The rotating top of a drone motor: it joins the shaft, the magnet ring and the propeller. 400 a year.

Heights are measured down from the face on which the propeller's hub sits.

- Shaft: 12 mm, pressed in from above until its 16 mm head lies on the hub's face. The head takes the lift and centres the hub. The upper bearing's inner ring, 15.8 mm outside, begins at 10 mm down and has to be met there.
- Magnet ring: 88.4 mm bore, 92 mm outside, its upper edge at 7 mm. The magnets inside it begin at 10.2 mm and reach in to 42 mm radius.
- Hub: four M3 screws on a 31 mm circle.
- Standing still below: a post of 20 mm radius with its top at 8 mm and a 20 mm opening down to the bearing, and coils up to 6.5 mm down, between 27 and 40 mm radius.

The propeller lifts with up to 121 N and takes 5.5 N·m at peak; top speed is 4,000 rpm. The coils are cooled by air drawn in from below, which must get out here. There is mist and dust, and every gram turns.

Shaft bore and magnet spigot have to run true to each other at 4,000 rpm, so both are turned in one chucking from 6061-T6 bar. The 88.34 mm spigot is 3 mm deep and leaves a thin bond gap to the ring.

The middle is a 42 mm boss, 7 mm thick. It gives the four M3 threads their full length and stays 1 mm above the fixed post. A 15.5 mm nose runs on down to the bearing, so the shaft's bore is 10 mm long.

Between boss and rim the lathe hollows the piece to a 2.5 mm skin. That saves turning mass and leaves 4 mm over the coils.

Thirty 3.5 mm vents in the rim let the air out where the rotation flings it. Between them 5.3 mm of metal remains at the inside of the 3.8 mm wall. They are drilled in a jig, and tumbling breaks their edges. Anodising protects the piece against the spray.

CAD program (CadQuery, mm):

```python
"""Bell. z points up, and the face for the propeller's hub lies at z = 41: a place 10 mm down from it is at z = 31."""

import cadquery as cq

BEARING_BORE = 12
BELL_D = 92
RING_BORE = 88.4
BELL_Z, BELL_RIM_Z, BELL_TOP, BELL_SKIN, BELL_RIM_BORE, BELL_BOSS_D, NOSE_D = 31, 34, 41, 2.5, 84.4, 42, 15.5
VENTS, VENT_D, VENT_Z = 30, 3.5, 36.3  # air comes in under the magnet ring, passes the coils and is flung out here
HUB_PCD = 31


def ring(outside, inside, length):
    return (
        cq.Workplane("XY", origin=(0, 0, BELL_Z))
        .circle(outside / 2)
        .circle(inside / 2)
        .extrude(length)
    )


BELL_PROFILE = ((BEARING_BORE / 2, BELL_Z), (RING_BORE / 2 - 0.33, BELL_Z), (RING_BORE / 2 - 0.03, BELL_Z + 0.3), (RING_BORE / 2 - 0.03, BELL_RIM_Z),
                (BELL_D / 2, BELL_RIM_Z),
                (BELL_D / 2, BELL_TOP - 1.5), (BELL_D / 2 - 1.5, BELL_TOP), (BEARING_BORE / 2, BELL_TOP))

vent = cq.Solid.makeCylinder(VENT_D / 2, 5, cq.Vector(0, 0, 0), cq.Vector(1, 0, 0))
vents = (
    cq.Workplane("XY", origin=(0, 0, VENT_Z))
    .polarArray(BELL_D / 2 - 5, 0, 360, VENTS)
    .eachpoint(lambda loc: vent.moved(loc), True)
)

result = (
    cq.Workplane("XZ")
    .polyline(BELL_PROFILE)
    .close()
    .revolve(360, (0, 0, 0), (0, 1, 0))
    .cut(ring(BELL_RIM_BORE, NOSE_D, BELL_RIM_Z - BELL_Z))
    .cut(ring(BELL_RIM_BORE, BELL_BOSS_D, BELL_TOP - BELL_SKIN - BELL_Z))
    .faces(">Z")
    .workplane(origin=(0, 0, BELL_TOP))
    .polarArray(HUB_PCD / 2, 45, 360, 4)
    .hole(3, BELL_TOP - BELL_RIM_Z)
    .cut(vents)
)
```
